- Guides eight drive carriers, side by side on edge, in a server. One such plate lies under them and another over them.
- Datum: middle of the row, at the cage's front; x to the right as seen from the front, y rearward.
- Carriers: 16 mm wide, 127 mm long, at 17.8 mm pitch. They stop against the plate's front edge at y = 2.5.
- Cage: 150 mm wide inside.
- Flat supports under the lower plate: x = ±62.3 at y = 20 and 120, and x = ±44.5 at y = 71. Over the upper one: bars across the row at y = 20, 71 and 120.
- Each carrier's lever pivots at y = 7.5, 7.25 mm above the lower plate. Its heel is 4.5 mm long and 6.2 mm wide (x -0.4 to 5.8 from the bay's middle) and reaches 9.3 mm from the pivot. It swings rearward as the lever opens. As the lever shuts, it swings forward and must find a front edge to push on with 60 N.
- 4,000 a year

Sixteen pairs of guide lips and eight slots in a flat plate are turret-punch work. I use 1 mm galvanised steel, 149.8 x 125.5 mm.

- **Lips:** lanced 2 mm up, 16 mm long, 16.5 mm apart, so a carrier has 0.25 mm on each side. Lips of neighbouring bays would run into each other at this pitch, so they are staggered along y.
- **Heel slots:** 7.6 mm wide. At the plate's surface the heel sweeps 6.2 mm behind the pivot, and the slot reaches 7.5 mm.
- **Front web:** 2.35 mm wide. As a beam with fixed ends, 60 N bends it to 60 x 7.6 / 8 / 0.92 = 62 MPa.
- **Rivets:** countersunk on the carriers' side, so nothing catches.

The rivet pattern is symmetrical, so the same plate is turned over for the top. Its heel slots are idle there.

CAD program (FreeCAD, mm):

```python
"""Drive guide, as the lower one lies, with its underside on z = 0.

Here y runs forward, with the cage's front at y = 400, and x runs to the left as seen from the front: both are opposite to the brief's.
"""

import math

import FreeCAD as App
import Part
from FreeCAD import Vector

T = 1  # sheet, and its inside bend radius
END = 400
RIVET_HOLE = 3.1
RIVET_HEAD = 5.1
DRIVE_X = 76
BAY_PITCH = 17.8
BAYS = [BAY_PITCH * (k - 3.5) for k in range(8)]
CHANNELS = (380, 329, 280)
GUIDE_Y = (272, END - 2.5)
DRIVE_GUIDES = [(x, y) for k, x in enumerate(BAYS) for y in ((364, 314), (344, 295))[k % 2]], 16, 16.5, 2  # places, length, gap, height
BEZEL_X = -6
PIVOT = (-7.5, -30)
LEVER_W = 6.2
HEEL = (4.5, 9.3)

GUIDE_HOLES = [(x, y) for x in (BAYS[0], BAYS[2], BAYS[5], BAYS[7]) for y in CHANNELS[::2]] + [(x, CHANNELS[1]) for x in (BAYS[1], BAYS[6])]


def guide(places, l, gap, h):
    """Two lips along y, each lanced up out of the floor beside it."""
    lip_x = gap / 2 + T / 2
    opening_x = gap / 2 + T + h / 2
    lips = []
    openings = []
    for x, y in places:
        for s in (-1, 1):
            lips.append(Part.makeBox(T, l, T + h, Vector(x + s * lip_x - T / 2, y - l / 2, 0)))
            openings.append(Part.makeBox(h, l, T, Vector(x + s * opening_x - h / 2, y - l / 2, 0)))
    return lips, openings


plate = Part.makeBox(
    2 * (DRIVE_X - 1.1), GUIDE_Y[1] - GUIDE_Y[0], T, Vector(-(DRIVE_X - 1.1), GUIDE_Y[0], 0)
)

lips, openings = guide(*DRIVE_GUIDES)
plate = plate.cut(openings).fuse(lips)

# the lever's heel locks in this slot
slot_x = (BEZEL_X - 0.5, BEZEL_X + LEVER_W + 0.9)
slot_y = (END + PIVOT[0] - 7.5, END + PIVOT[0] + HEEL[0] / 2 + 0.4)
slots = [
    Part.makeBox(slot_x[1] - slot_x[0], slot_y[1] - slot_y[0], T, Vector(x + slot_x[0], slot_y[0], 0))
    for x in BAYS
]
plate = plate.cut(slots)

# Countersunk 120 degrees in the sheet under the head
csk_depth = RIVET_HEAD / 2 / math.tan(math.radians(120 / 2))
holes = [Part.makeCylinder(RIVET_HOLE / 2, T, Vector(x, y, 0)) for x, y in GUIDE_HOLES]
sinks = [Part.makeCone(0, RIVET_HEAD / 2, csk_depth, Vector(x, y, T - csk_depth)) for x, y in GUIDE_HOLES]

result = plate.cut(holes).cut(sinks).removeSplitter()
Part.show(result)
```
